This is the turning part of a centrifugal water pump, mounted straight on an engine's shaft. The datum is the shim face that its hub bears on; "ahead" is toward the suction side.
- Give 24 m of shut-off head at 3,600 rpm and pass 500 L/min. It turns anticlockwise seen from ahead, with 14 N m.
- Shaft 20 mm, ending 19 mm ahead. Key 6 x 6 x 16 mm, centred 9.5 mm ahead, reaching 12.5 mm radius.
- Behind the datum, a rubber seal cup 40.8 mm across and 4.5 mm long is held by 0.8 mm of squeeze.
- A cap 36 mm across clamps the hub's end with 6 kN. Its skirt, 33.2 mm in bore and 4 mm deep, closes over a 30 x 2 mm O-ring.
- The volute's flat face is 20.75 mm ahead, with a 60 mm eye; running gap 0.6 to 0.9 mm. Its cutwater is at 63 mm radius.
- Sandy water; 20,000 a year.

Head sets the diameter. At 1.05 v²/2g, 24 m needs 112 mm; 120 mm gives 27.4 m and leaves 3 mm to the cutwater.

Sand calls for grey iron, sand cast and e-coated. Four swept-back vanes, open at the front, leave the mould without a core. They are 5.5 mm thick at the root and 17 mm tall, and are turned to run 0.75 mm off the volute.

The hub ends 5.5 mm beyond the shaft, so the cap clamps iron and never the shaft. Its nose is 30 mm across, which leaves 1.6 mm for the 2 mm ring, a squeeze of 20%. A 20 degree lead-in lets the ring slide on uncut, and a 33 mm step behind it lets the skirt pass.

At the back, a 52 mm boss holds the 40 mm seal recess. The keyway is broached right through. The key's flank sees about 50 MPa: 14 N m at 11.25 mm, on 2.5 x 10 mm.

CAD program (CadQuery, mm):

```python
"""Impeller. Semi-open, keyed to the crankshaft. z points ahead; the datum, the shim face, is at z = 11"""

from math import cos, radians, sin, tan
import cadquery as cq

HUB_RING = (30, 2)
DRAFT = 1.5
SHAFT_D = 20
SEAL_LEAD = 0.8
IMPELLER_D, SHROUD_Z, IRON_WALL, VANE_Z, VANES = 120, 9, 5, 31, 4
VANE_LINE = ((28, 0), (42, -48), (57, -92))  # radius, angle: swept back from an anticlockwise turn
HUB_D, HUB_Z, BACK_BOSS_D, BACK_BOSS_Z = 36, 35.5, 52, 5
SEAT_D = 40
SEAT_Z = 11
NOSE_L = 2.8
NOSE_LEAD, SKIRT_LEAD, LEAD_A, LEAD_R = 0.8, 1.5, 20, 0.3  # rounded lead-ins: the O-ring goes onto the nose, then the skirt over it
HUB_STEP_D, HUB_STEP_Z = 33, -NOSE_L - SKIRT_LEAD  # from the hub's end: lets the skirt's lead-in pass beyond the O-ring
KEY_W = 6
KEYWAY_R = 12.8


def polar(radius, angle):
    return radius * cos(radians(angle)), radius * sin(radians(angle))


def lean(length, angle):
    return abs(length) * tan(radians(angle))


NOSE = ((HUB_RING[0] / 2 - lean(NOSE_LEAD, LEAD_A), 0), (HUB_RING[0] / 2, -NOSE_LEAD), (HUB_RING[0] / 2, -NOSE_L),
        (HUB_STEP_D / 2, -NOSE_L), (HUB_STEP_D / 2, HUB_STEP_Z))


def turned(*corners):
    """A solid of revolution about z from (radius, z) corners."""
    return cq.Workplane("XZ").polyline(corners).close().revolve(360, (0, 0, 0), (0, 1, 0))


def impeller_body():
    """Shroud, vanes and hub."""
    front, hub_end = SHROUD_Z + IRON_WALL, HUB_Z + HUB_STEP_Z
    hub_r = (HUB_D + 1) / 2
    vane = (
        cq.Workplane("XY", origin=(0, 0, front))
        .moveTo(*polar(*VANE_LINE[0]))
        .threePointArc(polar(*VANE_LINE[1]), polar(*VANE_LINE[2]))
        .wire()
        .offset2D((IRON_WALL + 0.5) / 2)
        .extrude(VANE_Z - front, taper=DRAFT)
    )
    # the shroud starts oversize, so that the fillets can run out past the rim
    body = turned(
        (0, SHROUD_Z), (IMPELLER_D, SHROUD_Z), (IMPELLER_D, front), (hub_r, front),
        (hub_r - lean(hub_end - front, DRAFT), hub_end), (0, hub_end),
    )
    for i in range(VANES):
        body = body.union(vane.rotate((0, 0, 0), (0, 0, 1), i * 360 / VANES))
    roots = cq.selectors.BoxSelector(
        (-IMPELLER_D / 2, -IMPELLER_D / 2, front - 1), (IMPELLER_D / 2, IMPELLER_D / 2, front + 1), boundingbox=True
    )
    body = body.edges(roots).fillet(3)
    body = body.intersect(cq.Workplane("XY").circle(IMPELLER_D / 2).extrude(HUB_Z))
    boss = cq.Workplane("XY", origin=(0, 0, BACK_BOSS_Z)).circle(BACK_BOSS_D / 2).extrude(SHROUD_Z - BACK_BOSS_Z)
    return body.union(boss)


seat = turned(
    (0, BACK_BOSS_Z), (SEAT_D / 2 + SEAL_LEAD, BACK_BOSS_Z), (SEAT_D / 2, BACK_BOSS_Z + SEAL_LEAD),
    (SEAT_D / 2, SEAT_Z), (0, SEAT_Z),
)
nose = (
    turned((0, HUB_STEP_Z), (0, 0), *NOSE)
    .edges("%CIRCLE")
    .filter(lambda e: e.Center().z > -NOSE_L / 2)
    .fillet(LEAD_R)
    .translate((0, 0, HUB_Z))
)
bore = cq.Workplane("XY").circle(SHAFT_D / 2).extrude(HUB_Z)
keyway = cq.Workplane("XY").box(KEYWAY_R, KEY_W, HUB_Z, centered=(False, True, False))

result = impeller_body().cut(seat).union(nose).cut(bore).cut(keyway)
```
